- Joins a paint cup to a spray gun: screwed on and off by hand for every fill or wash, and tight against paint and thinner.
- Datum: the 17 mm shoulder of the gun's inlet; distances run up from it.
- Inlet: male M16 x 1.5 from 2.25 to 9.35 mm. Its end is a 90 degree cone, from 13.9 mm across at 10.4 mm to 10.4 mm across at 12.15 mm, with a 9 mm bore.
- Cup: 0.5 mm stainless steel, flat underside at 15.5 mm and about 31 mm across, with a hexagonal hole 13.1 mm across flats.
- Carries a full cup, about 0.8 kg, leaning 32 degrees, and the twist of tightening. It must never turn in the cup.
- A stuck cup is freed with a spanner.
- 50,000 a year.

The twist passes through thin sheet, so shape has to carry it: a hexagon neck, 13 mm across flats, fits the cup's hole. The neck is clinched over inside to a head 17 mm across and 0.7 mm thick, and soft solder between the flange and the cup seals the joint. Clinching needs ductile metal, so I use C260 brass, cold headed with both hexagons and then bored and threaded. The nickel is kept thin so that it follows the clinch.

A flange 34 mm across backs the cup's flat bottom and spreads the load of the leaning cup.

Below, a 90 degree cone from 13.4 to 10 mm seats on the inlet, metal on metal, so there is no gasket to swell or drop out. The lower face stays 0.5 mm above the shoulder, so the cone always closes first. A 16.2 mm relief ends the thread before the seat. About 6 mm of thread engages, four turns.

Outside, 19 mm flats take a common spanner.

The model, in CadQuery:

```python
"""Cup outlet. z runs up from its lower face, 0.5 mm above the inlet's shoulder."""

import math

import cadquery as cq

M16_D, M16_PITCH = 16, 1.5  # standard cup thread M16 x 1.5
INLET_LENGTH = 23.9
OUTLET_AT, OUTLET_FLATS, OUTLET_HEX, OUTLET_TOP, OUTLET_D = 14, 19, 9, 15, 34
CUP_SEAT = (13.4, 10)  # 90 degree cone on which the cup seals: from diameter, to diameter
NECK_FLATS, CLINCH = 13, (17, 0.7)  # the outlet's hexagon neck is keyed in the cup; diameter and height once clinched
CUP_T = 0.5


def turned(profile):
    """A solid about z inside a profile of (diameter, z)."""
    points = [(0, profile[0][1])] + [(d / 2, z) for d, z in profile] + [(0, profile[-1][1])]
    return cq.Workplane("XZ").polyline(points).close().revolve(360, (0, 0, 0), (0, 1, 0))


def over_corners(flats):
    """Diameter over the corners of a hexagon."""
    return flats / math.cos(math.pi / 6)


def on_cup_seat(d):
    """How far above the gun's boss the inlet's end cone has this diameter.

    The boss lies 13.5 mm below the inlet's shoulder; INLET_LENGTH and OUTLET_AT count from it too.
    """
    return INLET_LENGTH + (M16_D - 2 * 0.7 * M16_PITCH - d) / 2


OUTLET_FLOOR, NECK_BORE = on_cup_seat(CUP_SEAT[0]) - OUTLET_AT, CUP_SEAT[1]
OUTLET = [(OUTLET_FLATS - 0.2, 0), (21.6, 0.8), (21.6, OUTLET_HEX), (22.4, OUTLET_HEX), (OUTLET_D, OUTLET_TOP - 1), (OUTLET_D, OUTLET_TOP)]
OUTLET_BORE = [
    (M16_D, 0),
    (M16_D, OUTLET_FLOOR - 2.3),
    (M16_D + 0.2, OUTLET_FLOOR - 2.3),
    (M16_D + 0.2, OUTLET_FLOOR),
    *[(d, on_cup_seat(d) - OUTLET_AT) for d in CUP_SEAT],
    (NECK_BORE, 2 * OUTLET_TOP),
]

around_hexagon = (
    cq.Workplane("XY")
    .circle(OUTLET_FLATS)
    .polygon(6, over_corners(OUTLET_FLATS))
    .extrude(OUTLET_HEX)
)
neck = (
    cq.Workplane("XY", origin=(0, 0, OUTLET_TOP))
    .polygon(6, over_corners(NECK_FLATS))
    .extrude(CUP_T)
)
head = (
    cq.Workplane("XY", origin=(0, 0, OUTLET_TOP + CUP_T))
    .circle(CLINCH[0] / 2)
    .extrude(CLINCH[1])
)

result = (
    turned(OUTLET)
    .cut(around_hexagon)
    .union(neck)
    .union(head)
    .cut(turned(OUTLET_BORE))
)
```
